When a hand pump's shaft starts to weep, the user tightens one nut with a spanner. This is that nut; 3,000 are needed a year.

Heights are above the cover's seating face.
- Threaded neck on the cover: M45×2 external, from 21 to 47 mm; below it a collar whose top is at 17 mm
- Loose ring to be pushed down: Ø31.7 outside, Ø22.3 inside, its top at 53 mm with new packing
- The ring must be able to follow the packing down by 6 mm as it wears
- Shaft Ø21.96 passes through and rocks
- Lever underside at 87 mm; the nut should unscrew fully beneath it
- Liquid at 2 bar adds about 85 N to the force that squeezes the packing
- Outdoors, often handled with worn tools

The nut has to reach over the neck and press on a ring inside it, so it is a deep cap. I sand-cast it in grey iron as a hexagon and turn it from both ends and thread it; about half of a bar this size would become chips.

The inside is 30 mm deep. With new packing the open end stands 6 mm above the collar, which is the take-up asked for. The thread is 26 mm long, followed by a 4 mm relief at Ø45.5 where the tool runs out.

The top is 7 mm thick with a Ø23 hole, which clears the shaft and still bears on the ring. At 37 mm high, the cap can rise off the thread and stay 3 mm below the lever.

The flats are about 57 mm across, with 1° of draft toward the open end so that the pattern draws. Both ends are bevelled.

The part in CadQuery (millimetres):

```python
"""Gland nut, its open end down at z = 0; with new packing that is 23 mm above the cover's seating face."""

import math

import cadquery as cq

lead_in = 0.5  # chamfer at the thread's mouth; the relief's diameter exceeds the thread's by as much
gland_d = 45
relief_w = 4
cap_af, cap_h, cap_hole = 57, 37, 23
cap_top = 7
cap_bevel = 8
cap_foot = 3.5


def turned(points):
    """A solid of revolution about z through (radius, z) points."""
    return cq.Workplane("XZ").polyline(points).close().revolve(360, (0, 0, 0), (0, 1, 0))


def cap_casting():
    """The gland nut's hexagon, with draft toward its open end."""
    corner_r = (cap_af / 2 + 0.3) / math.cos(math.pi / 6)
    section = cq.Sketch().regularPolygon(corner_r, 6, angle=30).vertices().fillet(6)
    return (
        cq.Workplane("XY")
        .placeSketch(section)
        .extrude(cap_h, taper=1)
        .rotate((0, 0, 0), (1, 0, 0), 180)
        .translate((0, 0, cap_h))
    )


room, flat, thread, relief = cap_h - cap_top, cap_af / 2, gland_d / 2, (gland_d + lead_in) / 2
result = (
    cap_casting()
    .intersect(turned([(0, 0), (flat - 1, 0), (flat + 5, cap_foot), (flat + 5, cap_h - cap_bevel), (flat - 0.5, cap_h), (0, cap_h)]))
    .cut(turned([(0, 0), (thread + lead_in, 0), (thread, lead_in), (thread, room - relief_w), (relief, room - relief_w), (relief, room),
                 (cap_hole / 2, room), (cap_hole / 2, cap_h), (0, cap_h)]))
)
```
